- With this wheel the operator sets the spring preload that protects a tablet press from overload.
- Datum: z = 0 is the shoulder of the adjuster below, 52 mm across.
- Drive: a 21.94 mm square, 31.5 mm tall, with an M6 thread in its end and a washer 25 mm across.
- A small knob with an M6 x 9 stud is to be fitted for quick turning.
- Torque: about 28 N m at full preload, with both hands.
- The wheel moves with the adjuster, 9 mm down and 21 mm up. In an overload the adjuster sinks by up to 11 mm more from any setting, and the wheel must not stop it.
- Room: a fixed cap, with a 52.2 mm bore round the adjuster, tops out at z = -16. The roof sheet, at z = 23 to 27, has an opening 196 mm wide round the axis.
- Indoors, powder dust, wiped daily.
- Yearly need: 60.

Two hands must give 28 N m. A 188 mm wheel needs 28 / 0.188 = 149 N from each. It still passes through the roof opening with 4 mm to spare all round.

At full preload an overload takes the wheel 9 + 11 = 20 mm down, but the cap is only 16 mm below the foot. A hub that flared from the foot up would strike the cap and block the release 4 mm short of its full travel. The foot is therefore turned to 50 mm across from z = 0 to 6. It enters the cap's bore with 1.1 mm to spare all round, and the hub stays 2 mm above the cap.

At 60 a year a sand casting in A356 is light and needs only a simple pattern. The section is a plain turned shape, dished so that the rim, at z = 28 to 52, stands above the hub's foot. The rim has 3° of draft both ways from its middle. The casting is fed through the hub, which is its thickest part.

Machining is limited to the hub's foot, the square, a 44 mm recess for the washer and the knob's thread. The square is 32 mm deep, 0.5 mm more than the adjuster's, so the washer clamps the wheel and not the square's end. Pressure on the aluminium stays below 6 MPa. The knob sits in the rim, 78 mm from the axis.

CAD program (CadQuery, mm):

```python
"""Top handwheel."""

import math
import cadquery as cq

STOCK = 3
TOP_WHEEL_D = 188


def tan(angle):
    return math.tan(math.radians(angle))


def rim(r, z0, z1):
    """A handwheel's rim in section, with draft both ways from its middle."""
    half = (z1 - z0) / 2
    return [(r - half * tan(3), z0, half - 2), (r, z0 + half), (r - half * tan(3), z1, half - 2)]


def outline(points):
    """A face through (x, y) or (x, y, corner radius)."""
    corners = [p[:2] for p in points]
    sketch = cq.Sketch().polygon([*corners, corners[0]])
    for x, y, r in [p for p in points if len(p) == 3]:
        sketch = sketch.reset().vertices(cq.selectors.NearestToPointSelector((x, y, 0))).fillet(r)
    return sketch.reset()


r = TOP_WHEEL_D / 2
profile = [
    (0, 0),
    (26, 0),
    (48, 18, 10),
    (r - 16, 28),
    *rim(r, 28, 52),
    (r - 26, 52, 4),
    (r - 32, 38, 8),
    (24, 32 + STOCK),
    (0, 32 + STOCK),
]
wheel = cq.Workplane("XZ").placeSketch(outline(profile)).revolve(360, (0, 0, 0), (0, 1, 0))

# the foot, which enters the cap's bore in an overload
wheel = wheel.cut(cq.Workplane("XY").circle(80 / 2).circle(50 / 2).extrude(6))

# square bore and the recess above it
wheel = wheel.cut(cq.Workplane("XY").rect(22, 22).extrude(32))
wheel = wheel.cut(cq.Workplane("XY", origin=(0, 0, 32)).circle(44 / 2).extrude(4))

# for the knob
d, pitch, depth = 6, 1, 11
core, drilled = (d - pitch) / 2, depth + 2 * pitch
thread = (
    cq.Workplane("XZ", origin=(r - 16, 0, 52))
    .polyline([
        (0, -drilled - 0.6 * core),
        (core, -drilled),
        (core, -depth),
        (d / 2, -depth),
        (d / 2, 0),
        (0, 0),
    ])
    .close()
    .revolve(360, (0, 0, 0), (0, 1, 0))
)

result = wheel.cut(thread)
```
